Each cabinet of an air shower is lifted by two M12 eye bolts through its roof cap. Design the part under the cap that takes one bolt's pull and carries it out to the cap's side walls.

Datum: the bolt's axis, on the underside of the cap's 1.5 mm stainless 304 sheet. The side walls' inner faces stand at x ±161, and their bends leave the sheet flat to x ±158. The bolt passes a 14 mm hole in the sheet and screws into a weld nut, 19 across flats and 10 high, under your part. The cap is 85 high. Lips on its lower edges leave an opening 229 wide, and the part has to go in through it.

Take a cabinet as 225 kg: 1.1 kN upward on each bolt. The roof is indoors at 5 to 40 °C, and nothing may flake off. We need 1200 a year.

The pull acts in the middle of a thin sheet, 161 mm from either wall, so the part is a beam across the cap. I fold a channel from 3 mm stainless 304, 60 wide and 30 high, with its back welded to the sheet and its legs down. The same steel as the cap welds well and needs no paint.

1.1 kN x 322 mm / 4 = 89 N m. At the 14 mm bolt hole, the weakest section, about 1,300 mm³ remain, so the stress is about 70 MPa. The beam ends 7 mm short of each wall, and there the sheet alone carries half the pull: 550 N x 7 mm = 3.9 N m on a strip 60 wide and 1.5 thick, of 22.5 mm³, or about 170 MPa. This is the highest stress, and 304 yields at about 210 MPa. A factor of 1.2 is too little for lifting: a jerk of the crane can double the pull, and the sheet would yield. So the beam as drawn isn't enough by itself. Once it is in, a 3 mm plate of the same steel, 30 long and 20 high, must be welded to each leg at both ends and to the wall, across the gap. Two plates have 400 mm³, so the 3.9 N m gives about 10 MPa in them.

The length of 308 comes from fitting it. Turned by 60° the beam is 308 x cos 60° + 60 x sin 60° = 206 wide and passes the 229 opening. Inside it turns square: half its diagonal is 157, just within the flat that ends at 158. Laser and press brake make it without dedicated tools, with an inside bend radius of 4.

The model, in FreeCAD:

```python
"""Lifting beam, drawn upside down: z = 0 is the underside of the cap's sheet, and z points down."""

import FreeCAD as App
import Part
from FreeCAD import Vector

BEAM, BEAM_T, BEAM_R, BEAM_HOLE = (308, 60, 30), 3, 4, 14  # length, width and height; sheet, inside bend radius and bolt hole


def rounded(size, width, height, z, r):
    """A block along x that stands on z, with its two long bottom edges rounded."""
    block = Part.makeBox(size, width, height, Vector(-size / 2, -width / 2, z))
    edges = [e for e in block.Edges
             if e.BoundBox.XLength > size / 2 and e.CenterOfMass.z < z + height / 2]
    return block.makeFillet(r, edges)


def channel(size, width, height, t, r):
    """A U section along x with its back on z = 0."""
    outer = rounded(size, width, height, 0, r + t)
    inner = rounded(size, width - 2 * t, height - t, t, r)
    return outer.cut(inner)


def beam(*nuts):
    size, width, height = BEAM
    part = channel(size, width, height, BEAM_T, BEAM_R)
    for x in nuts:
        part = part.cut(Part.makeCylinder(BEAM_HOLE / 2, BEAM_T, Vector(x, 0, 0)))
    return part.removeSplitter()


result = beam(0)
Part.show(result)
```
